A field robot aims a spray nozzle with two servos. This part is swung by the first and carries the second. The datum is the point where the two axes cross: x along the pan axis, y along the tilt axis.

- Pan servo: its 20 mm output disc ends at x = −57 and has four M3 threads on a 14 mm circle.
- Opposite: a pivot screw whose 6 mm shoulder bears at x = 57. Its M5 end, 9.5 mm long, takes a lock nut inside the arm.
- Fixed cheeks stand at x = ±60. On the pan servo's side the heads of its four M3 screws stand 1.65 mm proud of the cheek, toward the yoke.
- Tilt servo: 40 mm square, 130 g, its face at y = 24, with M3 threads on a 30 mm square. Its 20 mm output disc points toward the datum.
- The nozzle hangs down and swings about the tilt axis, 45 degrees each way, within 47 mm of the datum.
- Pan: 60 degrees each way, with up to 3 N m.
- Wet with spray; 10 a year.

The yoke is thrown back and forth, so it should be light, yet hold two axes square to each other. One U of 2 mm 5052 does that: laser-cut, with two bends of 2 mm inside radius, and anodised against the spray.

It is 114 mm wide outside. The arms then meet the servo's disc and the pivot's shoulder and run 3 mm clear of the cheeks, and 1.35 mm clear of the pan servo's screw heads. Inside there are 110 mm, and the nozzle's swing passes. At 45 degrees its tip is 47 × sin 45° = 33 mm to the side and as far from the pan axis, well clear of the pivot screw, whose end reaches in to x = 47.5. Even a full turn would pass that end, by 0.5 mm.

The web is 44 mm high, for the 40 mm servo. A 23 mm hole lets the output disc through. The arms reach 14 mm past the pan axis, which leaves 4 mm round the 20 mm disc.

At 3 N m each of the four disc screws carries about 107 N. The pivot hole is 5.1 mm, a close fit, because it sets the pan axis. The 6 mm shoulder bears on a rim only 0.45 mm wide round it, 7.9 mm². The usual 5 N m on an M5 nut would pull with about 5 kN and press that rim with 640 MPa, over three times the yield of 5052. So the lock nut gets 1 N m beyond its own drag: about 1 kN, or 130 MPa.

The part in CadQuery (millimetres):

```python
"""Pan yoke."""

import cadquery as cq

SKIN_T = 2
HANGER_SPAN = 130
SERVO_HOLES = 30
HORN = (20, 8)
HORN_CIRCLE = 14
YOKE_WEB_Y = 24
YOKE_H = 44
CLEAR = {3: 3.4, 4: 4.5, 5: 5.5, 6: 6.6, 8: 9, 10: 11}  # ISO 273

YOKE_X = HANGER_SPAN / 2 - HORN[1]


def make_pan_yoke():
    x, y = YOKE_X - SKIN_T, YOKE_WEB_Y - SKIN_T
    yoke = (
        cq.Workplane("XY")
        .polyline([
            (-YOKE_X, -14), (-YOKE_X, YOKE_WEB_Y), (YOKE_X, YOKE_WEB_Y), (YOKE_X, -14),
            (x, -14), (x, y), (-x, y), (-x, -14),
        ])
        .close()
        .extrude(YOKE_H / 2, both=True)
    )
    yoke = yoke.edges("|Z").edges(">>Y[-2]").fillet(SKIN_T)
    yoke = yoke.edges("|Z").edges(">Y").fillet(2 * SKIN_T)

    horn_holes = (
        cq.Workplane("YZ", origin=(-YOKE_X, 0, 0))
        .polarArray(HORN_CIRCLE / 2, 45, 360, 4)
        .circle(CLEAR[3] / 2)
        .extrude(SKIN_T)
    )
    pivot_hole = cq.Workplane("YZ", origin=(x, 0, 0)).circle(5.1 / 2).extrude(SKIN_T)
    web = cq.Workplane("XZ", origin=(0, YOKE_WEB_Y, 0))
    web_holes = (
        web.circle((HORN[0] + 3) / 2)
        .rarray(SERVO_HOLES, SERVO_HOLES, 2, 2)
        .circle(CLEAR[3] / 2)
        .extrude(SKIN_T)
    )
    return yoke.cut(horn_holes).cut(pivot_hole).cut(web_holes)


result = make_pan_yoke()
```
